- Covers ignition unit, valves and terminals on a fogger's upright frame plate, and carries a hand pump.
- Datum: the frame plate's face, at the cover's lower front corner. Order: back, up, out.
- Four M5 threaded posts, 55 mm long, at 30 and 245 back, 50 and 160 up. Hoses inside reach 54.5 out.
- A cradle wall stands 58 out; a petrol tank's holder starts 285 back.
- Front: feed block on two M4 screws, 25 out, 116 and 174 up; start button, 12 mm, 40 out, 186 up; hose grommet, 18 mm hole, 38 out, 30 up.
- Rear: grommet, 12 mm hole, 33 out, 199.5 up.
- The pump stands 212 up on M4 screws, 44.5 out, at 42, 58, 247 and 263 back. It is worked with about 40 N, 56 mm higher.
- More hoses and leads come through a 40 mm hole in the frame plate, 150 back, 38 up; one 10 mm cable enters from below. Rain.
- 60 a year.

Between the 54.5 mm that the hoses need and the cradle at 58 mm there is room for one thin wall. I use 1.5 mm stainless 304: the box is 56.5 mm deep outside and 55 mm inside, so its face rests on the four posts.

It is 280 mm long and 212 mm high, folded from one blank. Front, rear and top turn in to the frame plate. The top laps over the front and rear walls and is welded there, which keeps rain out and ties the corners under the pump. The folds need a bend relief of about 3 x 4 mm at the outer end of each seam, which left open would let rain in; the weld therefore runs on and fills both, with filler rod over a copper backing. The bottom stays open for the cable and lets water drain; the box therefore sheds rain but is not sealed.

All holes are laser-cut in the flat: 5.5 mm for the posts, 12.2 mm for the button, 18 and 12 mm for the grommets, 4.5 mm for the pump's screws and 5.4 mm for clinch nuts that take the feed block. A 1.5 mm top is too thin to tap, so the pump's screws need a thread behind it. Clear holes alone cannot hold the pump: a 4 mm stainless bar, 34 x 241 mm and tapped M4 at the four places, is therefore welded under the top, from 18 to 52 out and 32 to 273 back.

The part in CadQuery (millimetres):

```python
"""Control box. x runs out, y back and z up; the brief's datum lies at (48, -405, 452)."""

import cadquery as cq

SIDES = (-1, 1)  # both ways from a middle
CLEAR = {3: 3.4, 4: 4.5, 5: 5.5, 6: 6.6, 8: 9, 10: 11, 12: 13.5}
CLINCH = {3: (4.2, 6.3, 1.5), 4: (5.4, 7.9, 2), 5: (6.4, 8.7, 2), 6: (8.7, 11, 4)}  # hole, across, high
SMALL_GROMMET = (12, 8, 1.5, 16, 2)
HOSE_GROMMET = (18, 14, 1.5, 23, 2)
YOKE_T = 6
CRADLE_Z = 439
FRAME_Z = CRADLE_Z + YOKE_T
SPINE_X = 48
FRAME_HEEL = -125
BOX_T, BOX_X, BOX_FRONT, BOX_TOP, BOX_FOOT = 1.5, 104.5, -405, 664, 452
BOX_SCREWS = [(y, z) for y in (-375, -160) for z in (502, 612)]
START_AT = (88, 638)
BOX_INLET = (86, 482)
HOLDER_X = 116
PETROL_TANK = (64, 162, 196)
PETROL_X = (SPINE_X + HOLDER_X - BOX_T) / 2
PUMP_X = 66
POST_ATS = (150, 355)
POST_SCREW_X, POST_SCREW_Y = 26.5, 8
POST_SCREWS = [(PUMP_X + POST_SCREW_X, -at + k * POST_SCREW_Y) for at in POST_ATS for k in SIDES]
POST_BAR, POST_BAR_AT = (34, 241, 4), (83, -252.5)  # welded under the top, for the pump's screws
FEED_X = 62
FEED_BLOCK = (25, 40, 70)
FEED_BLOCK_Z = 597
FEED_PORT_X = -3
FEED_SCREWS = [(8, s * 29) for s in SIDES]


def block(low, high):
    """A box between two opposite corners."""
    return cq.Workplane("XY", origin=low).box(*[b - a for a, b in zip(low, high)], centered=False)


ELBOW_OUT = 9


def wall_box(x, front, rear, foot, top):
    """A sheet box against the frame plate at SPINE_X: a face at x, with flanges at front and rear and a third at its top."""
    inset, mid = 2 * BOX_T + 1, (foot + top) / 2
    high = top - inset
    bends = "|Z and >X"
    wall = (
        block((SPINE_X, front, foot), (x, rear, high))
        .edges(bends)
        .fillet(2 * BOX_T)
        .cut(block((SPINE_X, front + BOX_T, foot), (x - BOX_T, rear - BOX_T, high)).edges(bends).fillet(BOX_T))
    )
    bend = "|Y and >X and >Z"
    lid = (
        block((SPINE_X, front + inset, mid), (x, rear - inset, top))
        .edges(bend)
        .fillet(2 * BOX_T)
        .cut(block((SPINE_X, front + inset, mid), (x - BOX_T, rear - inset, top - BOX_T)).edges(bend).fillet(BOX_T))
    )
    return wall.union(lid)


PETROL_INLET = cq.Plane((PETROL_X, FRAME_HEEL, FRAME_Z + BOX_T + PETROL_TANK[2] + ELBOW_OUT), (1, 0, 0), (0, 1, 0))
FEED_BLOCK_AT = (FEED_X - FEED_PORT_X, BOX_FRONT - FEED_BLOCK[1] / 2, FEED_BLOCK_Z)
FEED_SCREW_ATS = [(FEED_BLOCK_AT[0] + x, FEED_BLOCK_Z + z) for x, z in FEED_SCREWS]


def make_control_box():
    box = wall_box(BOX_X, BOX_FRONT, FRAME_HEEL, BOX_FOOT, BOX_TOP)

    # The top laps over front and rear, and the two seams are welded. The weld isn't drawn; it also fills the bend relief at each seam's outer end.
    reach = BOX_X - 2 * BOX_T - SPINE_X
    box = box.union(block((SPINE_X, BOX_FRONT, BOX_TOP - BOX_T), (SPINE_X + reach, FRAME_HEEL, BOX_TOP)))
    seam_z = BOX_TOP - BOX_T - 0.3
    for y in (BOX_FRONT, FRAME_HEEL - BOX_T):
        box = box.union(block((SPINE_X, y, seam_z - 2 * BOX_T), (SPINE_X + reach, y + BOX_T, seam_z)))

    box = (
        box.copyWorkplane(cq.Workplane("YZ", origin=(BOX_X, 0, 0)))
        .pushPoints(BOX_SCREWS)
        .hole(CLEAR[5], BOX_T)
        .copyWorkplane(cq.Workplane("XZ", origin=(0, BOX_FRONT, 0)))
        .pushPoints([START_AT])
        .hole(12.2, BOX_T)
        .pushPoints([BOX_INLET])
        .hole(HOSE_GROMMET[0], BOX_T)
        .pushPoints(FEED_SCREW_ATS)
        .hole(CLINCH[4][0], BOX_T)
        .copyWorkplane(cq.Workplane(PETROL_INLET))
        .pushPoints([(0, 0)])
        .hole(SMALL_GROMMET[0], BOX_T)
        .copyWorkplane(cq.Workplane("XY", origin=(0, 0, BOX_TOP)))
        .pushPoints(POST_SCREWS)
        .hole(CLEAR[4], BOX_T)
    )

    post_bar = (
        cq.Workplane("XY", origin=(0, 0, BOX_TOP - BOX_T))
        .center(*POST_BAR_AT)
        .rect(*POST_BAR[:2])
        .extrude(-POST_BAR[2])
        .edges("|Z")
        .fillet(3)
        .copyWorkplane(cq.Workplane("XY", origin=(0, 0, BOX_TOP - BOX_T)))
        .pushPoints(POST_SCREWS)  # tapped M4: drawn at the thread's outside diameter, drilled 3.3
        .hole(4, POST_BAR[2])
    )
    return box.union(post_bar)


result = make_control_box()
```
